The top of a robot's sliding beam carries a drive motor, valves and cables that need a hood against drips and knocks. Design the hood's top with its two ends; it is welded between two flat side walls that stand 107 mm apart and are cut to its line. Measured from the beam's nose and its underside, the beam's top is at 126 mm, the motor stands from 128 to 188 mm back and 192 mm high, the valves lie from 310 to 448 mm back and 182 mm high, and cables run 200 mm high as far as 470 mm back. The hood must begin before 60 mm and end between 780 and 800 mm. It is lifted off for service and rides at up to 16 m/s². 200 a year.

One strip can form front, top and tail, which leaves no seam across the top for drips to enter. It is laser-cut from 1.52 mm DC01, a sheet that rolls and welds easily, and is 107 mm wide to fit between the side walls.

The line follows what is underneath. It starts 48 mm from the nose, rises over the motor to about 270 mm, and falls to 162 mm at the tail, 794 mm back. The motor's front upper corner keeps about 17 mm of air. At 470 mm back the underside is still near 228 mm, well over the cables.

The nose is rolled to a 20 mm radius and the crown to 120 mm, and the tail is bent tightly at 4 mm. These curves stiffen the thin sheet across its length.

Both ends stop 130 mm up, 4 mm above the beam. The side walls alone locate the hood, so the strip's ends can't rock on the beam or scrape its paint.

The part in OpenSCAD (millimetres):

```openscad
// Cover roof.

$fn = 360;

eps = 0.01;
COVER_T = 1.52;
RAM_L = 906;
RAM_W = 110;
RAM_H = 126;
RAM_SIDE = RAM_W / 2;
COVER_Y = [48, 794];
COVER_LINE = [
    [COVER_Y[0], RAM_H + 4],
    [COVER_Y[0], 171, 20],
    [250, 276, 120],
    [COVER_Y[1], 162, 4],
    [COVER_Y[1], RAM_H + 4]
];  // the roof's outside

function uv(p) = [p[0], p[1]];
function unit(v) = v / norm(v);

// The arc that rounds corner p, (u, v, r), on a clockwise outline from a to b.
function rounded(a, p, b) =
    let (
        to_a = unit(uv(a) - uv(p)),
        to_b = unit(uv(b) - uv(p)),
        r = p[2],
        half = acos(to_a * to_b) / 2,
        centre = uv(p) + unit(to_a + to_b) * r / sin(half),
        first = uv(p) + to_a * r / tan(half) - centre,
        start = atan2(first[1], first[0]),
        turn = 180 - 2 * half,
        steps = ceil($fn * turn / 360)
    )
    [for (i = [0 : steps]) centre + r * [cos(start - turn * i / steps), sin(start - turn * i / steps)]];

module outside() {
    polygon([
        [COVER_Y[0], 0],
        for (i = [1 : len(COVER_LINE) - 2])
            each rounded(COVER_LINE[i - 1], COVER_LINE[i], COVER_LINE[i + 1]),
        [COVER_Y[1], 0]
    ]);
}

module roof() {
    rotate([90, 0, 90])
        linear_extrude(height = 2 * (RAM_SIDE - COVER_T), center = true)
            difference() {
                outside();
                offset(delta = -COVER_T) outside();
                translate([0, -eps]) square([RAM_L, COVER_LINE[0][1] + eps]);
            }
}

roof();
```
